A 200 g wooden desk toy stands on two upright legs that join its foot plate to the floor of its body, 31 mm above; we need 40,000 legs a year, for families to fit with a screwdriver and no glue. Measured fore and aft from the toy's middle, rear positive, the 3 mm foot plate has a slot 9.2 × 3.2 mm centred at 12 and a 2.4 mm hole at 3, while the 3 mm floor has a slot 7.2 × 3.2 mm centred at -3 and a 2.4 mm hole at 4, all in the leg's own plane. Indoors, one leg may have to carry the whole toy and a 20 N push from above.

The load is small: 22 N on the 21.5 × 3 mm of wood left between the slits at the lower end is 0.34 MPa. What matters is a joint that a family can make without glue, so the leg is a flat piece of 3 mm plywood, laser cut, with every joint in its outline.

It runs from -8 to 22 mm, which takes in both slots and both holes. A 9 mm tab goes down into the foot plate and a 7 mm tab up into the floor. Each is 3 mm long, to end flush, with bevelled corners to find its slot. L-shaped slits 0.4 mm wide let the lower tab's outer fingers give in a tight slot.

At 3 mm below and 4 mm above, a slit 1.7 mm wide and 7.5 mm deep faces the neighbour's hole. A 2.3 × 10 mm tapping screw passes through the 3 mm sheet and bites 7 mm into it, with 0.5 mm to spare.

CAD program (build123d, mm):

```python
"""Leg, drawn lying flat: X runs to the rear from the toy's middle, Y up from the foot plate's top face.

Names that end in _Y are places fore and aft on the toy, and so lie along X here.
"""

from build123d import *

PLY = 3
TAB = 9
TAB_LEAD = 0.5
RELIEF = 0.4                    # the slits that let a tab's outer fingers give in a tight slot
RELIEF_AT = 2.2
RELIEF_IN = 2.8
RELIEF_OUT = 3
PILOT = 1.7
SLIT_DEPTH = 7.5                # a screw through the foot plate or the floor bites into a slit in the leg's edge
LEG_H = 31
LEG_FRONT = -8
LEG_REAR = 22
LEG_TAB_Y, LEG_SCREW_Y = 12, 3
HIP_TAB, HIP_TAB_Y, HIP_SCREW_Y = 7, -3, 4


def tabs(places, width=TAB, relieved=True):
    for u, v, angle in places:
        with Locations(Location((u, v), angle)):
            w, top = width / 2, PLY - TAB_LEAD
            Polygon((-w, 0), (w, 0), (w, top), (w - TAB_LEAD, PLY), (TAB_LEAD - w, PLY), (-w, top), align=None)
            for s in (-1, 1) if relieved else ():
                with Locations((s * RELIEF_AT, (PLY - RELIEF_IN) / 2)):
                    Rectangle(RELIEF, PLY + RELIEF_IN, mode=Mode.SUBTRACT)
                with Locations((s * (RELIEF_AT + RELIEF_OUT / 2), -RELIEF_IN)):
                    Rectangle(RELIEF_OUT + RELIEF, RELIEF, mode=Mode.SUBTRACT)


def screw_slits(places):
    for u, v, angle in places:
        with Locations(Location((u, v), angle)):
            Rectangle(PILOT, 2 * SLIT_DEPTH, mode=Mode.SUBTRACT)


with BuildPart() as part:
    with BuildSketch():
        Polygon((LEG_FRONT, 0), (LEG_REAR, 0), (LEG_REAR, LEG_H), (LEG_FRONT, LEG_H), align=None)
        tabs([(LEG_TAB_Y, 0, 180)])
        tabs([(HIP_TAB_Y, LEG_H, 0)], HIP_TAB, relieved=False)
        screw_slits([(LEG_SCREW_Y, 0, 180), (HIP_SCREW_Y, LEG_H, 0)])
    extrude(amount=PLY)

result = part.part
```
